Twenty-four M8 screws open or mask the stops of an index plate. This part halts each screw as it is backed out, with its end flush with the plate's rear face, and still lets a 4 mm hexagon key into the socket. Measure from that rear face and the spindle axis.

The screws sit at 40 mm radius; their end faces are 7.2 mm across. The plate's rim carries an M94 × 1 thread for the first 6 mm forward, then a 92.4 mm groove to 8 mm, then a 96 mm shoulder.

The surrounding hood's bore is 112 mm. Behind, a cast yoke leaves 4 mm, its 17 mm round neck less. At its nearest, its axis passes 11.6 mm behind the face at 53.6 mm radius and runs outward, leaning 41° forward.

Only hand-tightened screws load the part. Expect oil, coolant and chips. We need 1,500 a year.

The bore has to cover part of each screw but none of its socket. The screw's end face reaches 43.6 mm radius and the corners of a 4 mm hexagon reach 42.3 mm. An 85 mm bore, 42.5 mm radius, clears the key and leaves a lip 1.1 mm over the screw.

The lip is 3 mm thick and seats on the plate's rear face, so every screw stops flush. The ring's front end stays 0.5 mm short of the plate's shoulder, which lets the lip seat first. Four turns of the M94 × 1 thread engage, and a 2 mm relief behind the thread gives the threading tool room to run out.

At 100 mm outside diameter, a square rear corner would pass less than 0.5 mm from the cast neck, too little beside a rough casting. A 2.5 mm bevel opens that gap and still leaves 2.3 mm to the relief's corner.

Hand-tight screws ask little strength, so the ring is turned from free-cutting steel and blackened.

CAD program (build123d, mm):

```python
"""Backing ring. z runs rearward from its front end; the plate's rear face is at z = 7.5."""

from build123d import *

RING_D, RING_L = 100, 10.5  # its knurl is drawn plain
RING_LIP, RING_BORE, RING_THREAD = 3, 85, (94, 1)
RING_BEVEL = 2.5  # its rear edge clears the cast neck of the open yoke


def nearest(shapes, *points):
    return [min(shapes, key=lambda shape: shape.distance_to(point)) for point in points]


def outline(*corners):
    """A face from its corners (u, v) or (u, v, radius)."""
    with BuildSketch() as sketch:
        with BuildLine():
            Polyline(*[corner[:2] for corner in corners], close=True)
        make_face()
        for u, v, radius in (corner for corner in corners if corner[2:]):
            fillet(nearest(sketch.vertices(), (u, v)), radius)
    return sketch.face()


def half_section(*corners):
    """The half section of a round piece from its corners (diameter, z) or (diameter, z, chamfer)."""
    with BuildSketch() as sketch:
        add(outline(*[(corner[0] / 2, corner[1]) for corner in corners]))
        for d, z, size in (corner for corner in corners if corner[2:]):
            chamfer(nearest(sketch.vertices(), (d / 2, z)), size)
    return Plane.XZ * sketch.face()


thread, lip = RING_THREAD[0], RING_L - RING_LIP
with BuildPart() as ring:
    revolve(half_section((thread, 0, 0.3), (RING_D, 0, 0.6), (RING_D, RING_L, RING_BEVEL), (RING_BORE, RING_L, 0.4), (RING_BORE, lip),
                         (thread + 0.4, lip), (thread + 0.4, lip - 2), (thread, lip - 2)))

result = ring.part
```
